To aim a pop-up sprinkler, the user twists its riser, which must then keep its direction through every rise and fall. This part links riser to body: it lies on the riser's flange (datum; Ø28.6 mm, round a Ø22.2 mm hub), whose face has 36 radial V-grooves 1.6 mm wide and 0.5 mm deep, from Ø22.8 mm outwards, and a spring of Ø22.5 to Ø25.5 mm presses on it from above with 8.5 N when down and 21 N when up. The body offers four upright ribs at 90° with pointed tops, 1.2 mm wide and Ø32.6 mm between their faces at the top, but 2.4 mm and Ø31.4 mm at the lowest position, in a bore of Ø35 mm. Steps may be 15° at most, a twist should take 0.1 to 0.4 N m, and the insides must drop in at any angle; 500,000 a year.

It has to slide and click thousands of times in wet grit, so it is moulded in acetal.

Twelve ridges under the ring fit every third of the 36 grooves, which makes a click 10°. Their flanks slope at 32°. At a mean radius of 12.9 mm and friction of 0.2, the spring's force gives about 0.10 N m down and 0.26 N m up. To click, the ring rises 0.5 mm against the spring, the same in both directions.

Twenty teeth, a multiple of four, mean that any four gaps fit the ribs. The teeth are 2.1 mm wide, which leaves about 0.2 mm a side at the bottom, where the ribs are widest. At the top this becomes some 6° of play, the price of drafted ribs. The teeth run down into 2 mm points that slip past the points of the ribs.

The ring's body is Ø31 by 1.1 mm, with a bore of Ø22.6 mm, 0.2 mm a side round the hub.

The model, in CadQuery:

```python
"""Ratchet ring. Any four gaps between its teeth run on the body's ribs; its ridges click in the riser's flange, either way round."""

import cadquery as cq

LEAN = 0.1  # draft of the short faces, over their height
PLAY = 0.2  # a side, between mouldings that slide
ROOT = 0.5  # the inner face of a tooth's point slopes outwards by this much, down to its tip
POINT_H, POINT_W = 2, 0.25  # ribs and the ring's teeth are pointed, so that the insides drop in at any angle
RISER_FLANGE_R = 14.3
RIDGES = 12
CLICK_W = 1.6
CLICK_H = 0.5
RING_BORE_R, RING_R, RING_T, RING_TEETH, RING_TIP_R, RING_TOOTH_W = 11.3, 15.5, 1.1, 20, 17.1, 2.1


def rib(*levels):
    """A radial rib on the +x side, lofted through levels of (height, inner radius, outer radius, width)."""
    part = cq.Workplane("XY")
    height = 0
    for z, inner, outer, width in levels:
        part = part.workplane(offset=z - height).moveTo((inner + outer) / 2, 0).rect(outer - inner, width)
        height = z
    return part.loft(ruled=True)


def click(z, inner, outer):
    """One V of the ratchet, hanging from height z."""
    return (
        cq.Workplane("YZ", origin=(inner, 0, 0))
        .polyline([(-CLICK_W / 2, z), (0, z - CLICK_H), (CLICK_W / 2, z)])
        .close()
        .extrude(outer - inner)
    )


def tube(bore_r, outer_r, height):
    return cq.Workplane("XY").circle(outer_r).circle(bore_r).extrude(height)


def around(part, count):
    """Copies of a part, evenly spaced about the z axis."""
    return cq.Workplane("XY").polarArray(0, 0, 360, count).eachpoint(lambda loc: part.val().moved(loc))


root_r = RISER_FLANGE_R + 2 * PLAY
tooth = rib(
    (-POINT_H, root_r + ROOT, RING_TIP_R - LEAN, POINT_W),
    (0, root_r, RING_TIP_R, RING_TOOTH_W),
    (RING_T, root_r, RING_TIP_R, RING_TOOTH_W),
)
ridge = click(0, RING_BORE_R + 2 * PLAY, RISER_FLANGE_R - PLAY)

result = (
    tube(RING_BORE_R, RING_R, RING_T)
    .union(around(tooth, RING_TEETH))
    .union(around(ridge, RIDGES))
)
```
